The camera on our drone hangs from two 10 mm rails, and the rails hang under flat plates. This part joins rail to plate, eight times per aircraft, 4,000 a year.

Datum is the rail's axis. The plate's underside is 14 mm above it. The rail sits in a bought rubber grommet that wants a 13 mm hole in a wall 6 mm thick. Two 2.2 x 9.5 mm tapping screws come down through the plate, 6.5 mm either side of the axis and in the middle of the wall. The plate is 3 mm thick in some places and 1.5 mm in others, so the screws reach 6.5 or 8 mm past it.

The worst-placed hanger carries 14 N down in level flight, and 42 N in a hard landing. Expect constant vibration. Outdoors, dry. Same part in all places, please.

Glass-filled nylon takes tapping screws directly, so no nuts are needed under the plate, and 4,000 a year pays for a mould.

The shape is an eye with a flat back: 18 mm wide and 6 mm thick, with 2.5 mm of wall round the grommet's 13 mm hole. The back lies 14 mm from the rail's axis. Two 1.75 mm pilot holes go 8.6 mm deep, so the screws do not bottom even through the thinner plate, and about 1.3 mm of nylon remains between their ends and the grommet hole. At 42 N each screw holds 21 N.

Between the screws the block would be solid and would sink as it cools, so a slot of 6.5 x 3.5 mm takes the middle out. The outside tapers 0.6 degrees from the mould. The pilot holes run across the mould's opening direction and are formed by a slide.

The part in build123d (millimetres):

```python
"""Rail hanger. The rail lies along z; the flat back at +y is screwed under a plate."""

from build123d import *

TAPPING_PILOT = 1.75
RAIL_DROP = 14
HANGER_W, HANGER_T, HANGER_SCREWS, HANGER_TAP = 18, 6, 13, 8.6
GROMMET_D = 13
SIDES = (1, -1)

with BuildPart() as hanger:
    with BuildSketch():
        Circle(HANGER_W / 2)
        Rectangle(HANGER_W, RAIL_DROP, align=(Align.CENTER, Align.MIN))
        Circle(GROMMET_D / 2, mode=Mode.SUBTRACT)
        with Locations((0, RAIL_DROP - 4)):
            SlotOverall(6.5, 3.5, mode=Mode.SUBTRACT)
    extrude(amount=HANGER_T / 2, both=True, taper=0.6)
    with Locations(*[Pos(s * HANGER_SCREWS / 2, RAIL_DROP, 0) * Rot(-90, 0, 0) for s in SIDES]):
        Hole(TAPPING_PILOT / 2, depth=HANGER_TAP)

result = hanger.part
```
